We need the rear cover of a small robot's right shoulder. It moves with the upper arm and carries only its own weight and knocks. Measure from the shoulder centre with the arm hanging: x outward, y rearward, z up.

- The arm frame offers two M3 threads at x = ±6, z = −34, in a face at y = 29.
- A bracket from the trunk lies at y = 22 to 28. It ends in an 18 mm radius round the fore-and-aft axis. Seen from the arm, it swings from 5° below horizontal on the inner side to 10° past vertical.
- The front cover is 78 mm wide with a 39 mm top radius, and 70 mm wide at z = −62. It ends at y = 1, but fills the bracket's sweep back to y = 20.5.
- A round sleeve, 70 mm across, turns below z = −63.

Indoor use, painted white, 40 a year.

The cover has to continue the front one's outline and still let a bracket swing through it. At 40 a year a mould isn't worth making, so I print it in PA12 with a 2 mm wall.

The top is a barrel of 39 mm radius round the axis, like its neighbour. I cut the bracket's sweep out of the shell up to y = 29.5, which leaves 1.5 mm behind the bracket. The rear skin, at y = 36, carries on behind it and hides it. Where the front cover fills the same opening, the edges stand 0.3 mm apart, as they do along the main seam.

Two 9 mm posts reach in to the arm frame. Each has a 3 mm floor under the screw's head and a 6.2 mm well, so the heads lie just below the surface. The lower edge ends at z = −62, 1 mm above the turning sleeve.

The part in build123d (millimetres):

```python
"""Right shoulder back. It is drawn with x outward and mirrored at the end, so outward is -x in the finished part."""

import functools
import math
from bisect import bisect
from itertools import accumulate
from typing import NamedTuple
from build123d import *

X, Y, Z = Vector(1, 0, 0), Vector(0, 1, 0), Vector(0, 0, 1)
CLEAR = {2: 2.4, 2.5: 2.9, 3: 3.4, 4: 4.5}  # ISO 273, medium
HEAD_ROOM = {2: 4.2, 2.5: 4.8, 3: 6.2, 4: 8}
CLAMP_GAP = 0.3  # an output hub ends so far inside its bearing, so that the planet carrier clamps the inner rings


class Module(NamedTuple):
    """A motor with two planetary stages. Its output face lies at z = 0 and all depths count back from there."""

    name: str
    d: float  # housing
    nose: float  # pilot for a mounting ring
    shoulder: float  # depth of the face behind that pilot
    screw: int
    pcd: float  # six tapped holes in both ends of the housing
    hub: float  # output bearing's bore
    race: float  # its outside
    race_width: float
    rings: int  # such bearings side by side
    race_start: float
    set_back: float  # of the reducer behind them
    hub_pcd: float
    spigot: float
    pin: float  # three drive pins, which also clock the link
    teeth: tuple  # gear modules of the first and the output stage
    faces: tuple  # and their widths
    stator: float
    stator_bore: float
    stack: float
    yoke: float  # magnet ring's bore
    sunk: float  # the rotor's rear bearing, into the stack
    lead_x: float  # where the motor's leads meet the driver board
    lead_pitch: float
    rated: float  # motor, N m
    peak: float
    rpm: float

    lip = property(lambda m: m.hub + 7)  # bore that the seal runs in
    gear_d = property(lambda m: m.stator - 1)
    shield = property(lambda m: m.stator + 1.8)
    driver = property(lambda m: m.stator - 2)
    driver_pcd = property(lambda m: m.driver - 5.6)
    socket_end = property(lambda m: m.shield / 2 + 0.1)
    race_end = property(lambda m: m.race_start + m.rings * m.race_width)
    hub_end = property(lambda m: m.race_end - CLAMP_GAP)
    gear_start = property(lambda m: m.race_end + m.set_back)
    gear_end = property(lambda m: m.gear_start + CARRIER_PLATE + sum(m.faces) + STAGE_GAP)
    stack_start = property(lambda m: m.gear_end + 5)
    stack_end = property(lambda m: m.stack_start + m.stack)
    rear_bearing = property(lambda m: m.stack_end - m.sunk)
    shield_start = property(lambda m: m.stack_end + WINDING + 0.5)
    shaft_end = property(lambda m: m.rear_bearing + 7.3)
    board = property(lambda m: m.rear_bearing + 9)
    housing_end = property(lambda m: m.board - 1)
    length = property(lambda m: m.board + 7.5)


SMALL = Module("Small", d=56, nose=44, shoulder=9, screw=3, pcd=50, hub=30, race=41, race_width=5, rings=1, race_start=3, set_back=0, hub_pcd=22, spigot=10, pin=3.5,
               teeth=(0.3, 0.5), faces=(3.5, 4), stator=43, stator_bore=26, stack=8, yoke=20, sunk=1, lead_x=-17, lead_pitch=4.6, rated=0.22, peak=0.55, rpm=3600)
WINDING = 3  # end turns beyond the stack
CARRIER_PLATE = 3
STAGE_GAP = 1


def seat(origin, out, key):
    """Where a module's output face lies in a link: the way it looks, and the side of its socket (or of its first drive pin)."""
    return Plane(origin=origin, x_dir=key, z_dir=out)


SMALL_PAD = 18
SHOULDER_ROLL_FACE = 22
SMALL_LINK_T = 6
ARM_PLATE = 5
ARM_FOOT_Z = -37
ARM_BACK = 29
SHOULDER_ROLL = seat((0, SHOULDER_ROLL_FACE, 0), Y, -X)
WALL = 2
SEAM = 0.3
POST = 9
POST_FLOOR = 3
SHOULDER_R, ARM_SEAM = 39, -62
SHOULDER_SHELL = [(ARM_SEAM, 35, -35, 35, 2.1), (-45, 36, -38, 35, 2.7), (-22, 38, -40, 36, 3.5), (SHOULDER_R, SHOULDER_R, -40, 36, 3.8)]


def belt(*wheels):
    """The face inside a belt that runs anticlockwise round wheels (x, y, radius): 0 is a corner, a negative radius a hollow."""
    runs = []
    for (x0, y0, r0), (x1, y1, r1) in zip(wheels, wheels[1:] + wheels[:1]):
        out = math.atan2(y1 - y0, x1 - x0) - math.acos((r0 - r1) / math.hypot(x1 - x0, y1 - y0))
        runs.append((out, Vector(x0 + r0 * math.cos(out), y0 + r0 * math.sin(out)), Vector(x1 + r1 * math.cos(out), y1 + r1 * math.sin(out))))
    edges = []
    for (x, y, r), (before, _, start), (after, end, onward) in zip(wheels, runs[-1:] + runs, runs):
        if (end - start).length > 1e-6:
            half = before + ((after - before) % math.tau - math.tau * (r < 0)) / 2
            edges.append(Edge.make_three_point_arc(start, (x + r * math.cos(half), y + r * math.sin(half)), end))
        edges.append(Edge.make_line(end, onward))
    return Face(Wire(edges))


def pane(x0, x1, y0, y1, r=0):
    return belt((x1 - r, y0 + r, r), (x1 - r, y1 - r, r), (x0 + r, y1 - r, r), (x0 + r, y0 + r, r))


def slab(axis, start, end, *faces, mode=Mode.ADD):
    """Extrudes outlines along an axis. They are drawn in y, z for X; in x, z for Y; in x, y for Z."""
    plane = {"X": Plane.YZ.offset(start), "Y": Plane.XZ.offset(-start), "Z": Plane.XY.offset(start)}[axis]
    with BuildSketch(plane) as sketch:
        for face in faces:
            add(face)
    extrude(sketch.sketch, amount=abs(end - start), dir={"X": X, "Y": Y, "Z": Z}[axis] * math.copysign(1, end - start), mode=mode)


def cut(axis, start, end, *faces):
    slab(axis, start, end, *faces, mode=Mode.SUBTRACT)


def spots(way, *points):
    """Screw places on a joint face; each looks toward the screw's head."""
    return [Plane(origin=p, z_dir=way).location for p in points]


def circle(pcd, z=0, angles=range(30, 360, 60), on=Plane.XY, flip=False):
    return [on.location * Rot(0, 0, a) * Pos(pcd / 2, 0, z) * Rot(180 * flip, 0, 0) for a in angles]


def drill(places, d, start, end, mode=Mode.SUBTRACT):
    with Locations(*[p * Pos(0, 0, (start + end) / 2) for p in places]):
        Cylinder(d / 2, abs(end - start), mode=mode)


def clear(places, m, grip, sunk=0):
    """Clearance holes over a joint face, counterbored if the piece is thicker than the screw's grip."""
    drill(places, CLEAR[m], 0, grip)
    if sunk:
        drill(places, HEAD_ROOM[m], grip, grip + sunk)


def section(z, half, y0, y1, n):
    """A shell's outline at one height. n: 2 an ellipse, 3 full, 6 nearly square."""
    mid, edges = (y0 + y1) / 2, []
    for way in (1, -1):
        turns = [k * math.pi / 400 for k in range(401)]
        fine = [Vector(way * half * math.copysign(abs(math.cos(t)) ** (2 / n), math.cos(t)), mid + way * (y1 - mid) * (math.sin(t) ** (2 / n) if 0 < k < 400 else 0), z) for k, t in enumerate(turns)]
        run = [0, *accumulate((b - a).length for a, b in zip(fine, fine[1:]))]
        marks = [(bisect(run, s := run[-1] * k / 12) - 1, s) for k in range(1, 12)]
        points = [fine[0], *(fine[i] + (fine[i + 1] - fine[i]) * ((s - run[i]) / (run[i + 1] - run[i])) for i, s in marks), fine[-1]]
        edges.append(Edge.make_spline(points, [Y * (way * run[-1] / 12), Y * (-way * run[-1] / 12)], parameters=list(range(13)), scale=False))
    return Wire(edges)


def barrel(row, depth):
    """Rows that close a shell's end as a barrel about y."""
    z, half, y0, y1, n = row
    mid, deep = (y0 + y1) / 2, (y1 - y0) / 2
    return [(z + depth * (1 - math.sqrt(1 - f * f)), half * f, mid - deep * (1 - 1.3 * (1 - f) ** 4), mid + deep * (1 - 1.3 * (1 - f) ** 4), n) for f in (0.12, 0.2, 0.3, 0.4, 0.5, 0.6, 0.7, 0.8, 0.87, 0.93, 0.97, 0.99, 1)]


def even(rows):
    """Rows at even steps, on curves that pass through the given ones and never overshoot them."""
    steps = [math.hypot(b[0] - a[0], max(abs(v - u) for u, v in zip(a[1:4], b[1:4]))) for a, b in zip(rows, rows[1:])]
    rates = [[(v - u) / h for u, v in zip(a, b)] for a, b, h in zip(rows, rows[1:], steps)]
    slopes = [rates[0], *([2 * p * q / (p + q) if p * q > 0 else 0 for p, q in zip(a, b)] for a, b in zip(rates, rates[1:])), rates[-1]]
    out, count = [], max(round(sum(steps) / 11), 14)
    for i in range(count):
        s, k = i * sum(steps) / (count - 1), 0
        while k < len(steps) - 1 and s > steps[k]:
            s, k = s - steps[k], k + 1
        t, h = s / steps[k], steps[k]
        out.append([(1 + 2 * t) * (1 - t) ** 2 * a + t * (1 - t) ** 2 * h * p + t * t * (3 - 2 * t) * b + t * t * (t - 1) * h * q for a, b, p, q in zip(rows[k], rows[k + 1], slopes[k], slopes[k + 1])])
    return out


def body(rows, wall=0, bottom="open", top="open"):
    """A smooth solid through rows; with a wall, the room inside it. An end is "open", "shut", or "barrel" (about y)."""
    if top == "barrel":
        z, half, y0, y1, n = rows[-1]
        rows = rows[:-1] + barrel(rows[-1], -half)[::-1]
    rows = even(rows)
    if wall:
        inner = []
        for k, (z, half, y0, y1, n) in enumerate(rows):
            a, b = rows[max(k - 1, 0)], rows[min(k + 1, len(rows) - 1)]
            slopes = [(b[1] - a[1]) / (b[0] - a[0]), (a[2] - b[2]) / (b[0] - a[0]), (b[3] - a[3]) / (b[0] - a[0])]
            rise = wall * (lean := max(slopes, key=abs)) / math.hypot(1, lean)
            inset = [wall * math.hypot(1, s) - rise * s for s in slopes]
            inner.append([z + rise, half - inset[0], y0 + inset[1], y1 - inset[2], n])
        for k, end, way in ((0, bottom, 1), (-1, top, -1)):
            inner[k][0] = rows[k][0] + way * (-0.5 if end == "open" else wall)
        rows = inner
    return Solid.make_loft([section(*row) for row in rows])


def hollow(outside, room, posts=(), length=150):
    """A shell: its outer body less its room, with posts left standing in the room over each screw place."""
    with BuildPart() as inside:
        add(room)
        if posts:
            drill(posts, POST, 0, length)
    add(outside)
    add(inside.part, mode=Mode.SUBTRACT)


def keep(way, y):
    """Keeps the front (-1) or the back (1) of a shell."""
    slab("Y", y, way * 200, pane(-200, 200, -400, 400), mode=Mode.INTERSECT)


SHOULDER_SCREWS, SHOULDER_GRIP = circle(SMALL.pcd, -SMALL.length - ARM_PLATE, range(0, 360, 60), SHOULDER_ROLL, flip=True), 2
ARM_SCREWS = spots(Y, *((x, ARM_BACK, ARM_FOOT_Z + SMALL_LINK_T / 2) for x in (-6, 6)))


@functools.cache
def shoulder_shell(way):
    swing = belt((0, 0, SMALL_PAD + 3), (55, 40, 0), (45, 70, 0), (-70, 70, 0), (-70, -42, 0))  # of the shoulder bracket
    with BuildPart() as front:
        slab("Y", -60, 1, pane(-60, 60, -80, 60))
        slab("Y", 0, SHOULDER_ROLL_FACE - 1.5, swing)
    with BuildPart() as shell:
        hollow(body(SHOULDER_SHELL, top="barrel"), body(SHOULDER_SHELL, WALL, top="barrel"), SHOULDER_SCREWS if way < 0 else ARM_SCREWS)
        if way < 0:
            add(front.part, mode=Mode.INTERSECT)
            clear(SHOULDER_SCREWS, 3, SHOULDER_GRIP, 30)
        else:
            keep(1, 1 + SEAM)
            cut("Y", 0, SHOULDER_ROLL_FACE + SMALL_LINK_T + 1.5, Face(swing.outer_wire().offset_2d(SEAM)))
            clear(ARM_SCREWS, 3, POST_FLOOR, 30)
    return shell.part


piece = shoulder_shell(1)

with BuildPart() as other:
    add(piece.mirror(Plane.YZ))

result = other.part
```
